Operators choose left, neutral or right on a milling-table feed with this knob, often with oily hands. It turns 30° each way to stops and must stand 2 N m against them. It has to show its position.

Datum: the panel's face, on the knob's axis; the pointer faces up in neutral.
- Spindle: 10.8 mm round with two flats 8.5 mm apart, facing up and down, ending 13 mm out; it tapers 0.55° a side.
- Rapid button in the middle: 10 mm head, underside 24.5 mm out, moving in 2.2 mm; 4 mm stem; 6.5 mm spring, 9.5 mm long at rest.
- Detent: a 4 mm ball on the panel, 11.5 mm above the axis, with a 3.8 mm spring reaching 24 mm out.
- Two toggle switches 33 mm above the axis, 9 mm right and 17 mm left; nuts 8 mm across flats.

5,000 a year.

Three things share the knob's depth: spindle, button and detent spring. I mould it in ABS, all openings lying along the axis, so only the set screw's hole is drilled afterwards.

The grip is about 27 mm across with eight scallops for oily fingers. A pointer reaches 26.6 mm from the axis. The nearer toggle stands 34.2 mm away, so its nut stays nearly 3 mm clear. The pointer's underside curves away, which leaves finger room.

A socket fits the spindle's flats; at 2 N m they press at about 10 MPa on average. An M3 screw from below bears on one flat and holds the knob on.

The middle steps down from outside: 11.3 mm for the button's head, with a ledge that stops it after 2.2 mm, then 7.5 mm for its spring, then 4.3 mm for the stem. The detent's bore is 4.3 mm, in solid plastic under the pointer. Elsewhere a ring-shaped hollow keeps the walls at roughly 2 to 4 mm.

The part in build123d (millimetres):

```python
"""Direction knob. z runs outward and the pointer is on +y; the panel's face under the knob is at z = -3 (TRAY_FLOOR), not at 0."""

from math import radians, tan
from build123d import *

DRAFT = 1
PANEL_T = 2.5
TRAY_BACK = -5.5
TRAY_FLOOR = TRAY_BACK + PANEL_T
KNOB_RIM, KNOB_SCREW_Z = TRAY_FLOOR + 0.1, 6  # the knob's end play is set by its screw
KNOB_R = 13.5
KNOB_TOP = 25
POINTER_R = 26.5
SPINDLE_D = 11
SPINDLE_FLATS = 8.5
SPINDLE_END = 10
SPINDLE_DRAFT = 0.55
DETENT_R = 11.5
DETENT_SEAT = 21
BALL_D = 4
BUTTON_D = 10
BUTTON_Z = 21.5
BUTTON_SEAT = 12
BUTTON_TRAVEL = 2.2
STEM_D = 4
ON_FLOOR = (Align.CENTER, Align.CENTER, Align.MIN)


def turned(*points):
    """The (radius, z) section revolved about z."""
    with BuildPart() as part:
        with BuildSketch(Plane.XZ):
            Polygon(*points, align=None)
        revolve(axis=Axis.Z)
    return part.part


def drafted(d, start, end, angle=DRAFT):
    """A round boss or core, d across at z = start, that narrows toward z = end."""
    return turned((0, start), (d / 2, start), (d / 2 - abs(end - start) * tan(radians(angle)), end), (0, end))


def tapered(sketch, way, angle=DRAFT, end_r=0):
    """Each face of the sketch drawn along the vector way, its walls leaning in by the draft angle."""
    solids = []
    for face in sketch.faces():
        with BuildPart() as prism:
            extrude(face, Vector(way).length, dir=way)
            walls = [f for f in prism.faces() if abs(f.normal_at().dot(Vector(way))) < 1e-4]
            draft(walls, Plane(face.center(), z_dir=way), angle)
            if end_r:
                fillet(prism.edges().group_by(Axis((0, 0, 0), way))[-1], end_r)
        solids.append(prism.solid())
    return solids


def spindle_end(play=0):
    """The spindle's end with its two flats or, with play added, the knob's socket for it."""
    with BuildSketch(Plane.XY.offset(TRAY_FLOOR)) as section:
        Circle((SPINDLE_D - 0.2 + play) / 2)
        Rectangle(SPINDLE_D + 1, SPINDLE_FLATS + play, mode=Mode.INTERSECT)
    return tapered(section.sketch, (0, 0, SPINDLE_END + 2 * play - TRAY_FLOOR), SPINDLE_DRAFT)


def pointer_relief():
    """The room under the knob's pointer, for fingers at the toggles."""
    with BuildPart() as relief:
        with BuildSketch(Plane.YZ):
            with BuildLine():
                arc = RadiusArc((POINTER_R - 7.5, 3), (POINTER_R + 1, 17.5), 17)
                Polyline(arc @ 1, (POINTER_R + 1, -5), (POINTER_R - 8, -5), arc @ 0)
            make_face()
        extrude(amount=5, both=True)
    return relief.part


def direction_knob_moulding():
    rim = KNOB_RIM
    with BuildPart() as knob:
        with BuildSketch(Plane.XY.offset(rim)) as grip:
            Circle(KNOB_R + 0.3)
            with PolarLocations(KNOB_R + 2.3, 8, start_angle=22.5):
                Circle(3.8, mode=Mode.SUBTRACT)
            fillet(grip.vertices(), 1.2)
        add(tapered(grip.sketch, (0, 0, KNOB_TOP - rim), 0.7))
        with Locations((0, 0, KNOB_TOP + 0.2 - 60)):
            Sphere(60, rotation=(0, 90, 0), mode=Mode.INTERSECT)
        with BuildSketch(Plane.XY.offset(rim)) as pointer:
            with BuildLine():
                FilletPolyline((5.5, 0), (5.5, 10), (2.3, 16), (2.3, POINTER_R + 0.3), (-2.3, POINTER_R + 0.3), (-2.3, 16), (-5.5, 10), (-5.5, 0),
                               radius=[2, 2, 8, 1.8, 1.8, 8, 2, 2], close=True)
            make_face()
        blade = tapered(pointer.sketch, (0, 0, KNOB_TOP - 2.2 - rim), 0.7)[0]
        add(blade.fillet(1.2, blade.edges().group_by(Axis.Z)[-1]))
        add(pointer_relief(), mode=Mode.SUBTRACT)
        with BuildSketch(Plane.XY.offset(rim)) as coring:
            Circle(KNOB_R - 3.7)
            Circle(SPINDLE_D / 2 + 2.1, mode=Mode.SUBTRACT)
            Rectangle(7, KNOB_R, align=(Align.CENTER, Align.MIN), mode=Mode.SUBTRACT)
            fillet(coring.vertices(), 0.8)
        add(tapered(coring.sketch, (0, 0, KNOB_TOP - 3.2 - rim), 0.7), mode=Mode.SUBTRACT)
        add(spindle_end(0.2), mode=Mode.SUBTRACT)
        add(drafted(BUTTON_D + 1.3, KNOB_TOP + 1, BUTTON_Z - BUTTON_TRAVEL), mode=Mode.SUBTRACT)  # clears the stub of the button's gate
        add(drafted(7.5, KNOB_TOP, BUTTON_SEAT), mode=Mode.SUBTRACT)
        Hole(STEM_D / 2 + 0.15)
        with Locations((0, DETENT_R)):
            add(drafted(BALL_D + 0.3, rim, DETENT_SEAT, 0.5), mode=Mode.SUBTRACT)
    return knob.part


with BuildPart() as knob:
    add(direction_knob_moulding())
    with Locations(Location((0, 0, KNOB_SCREW_Z), (90, 0, 0))):
        Cylinder(1.5, 2 * KNOB_R, align=ON_FLOOR, mode=Mode.SUBTRACT)

result = knob.part
```
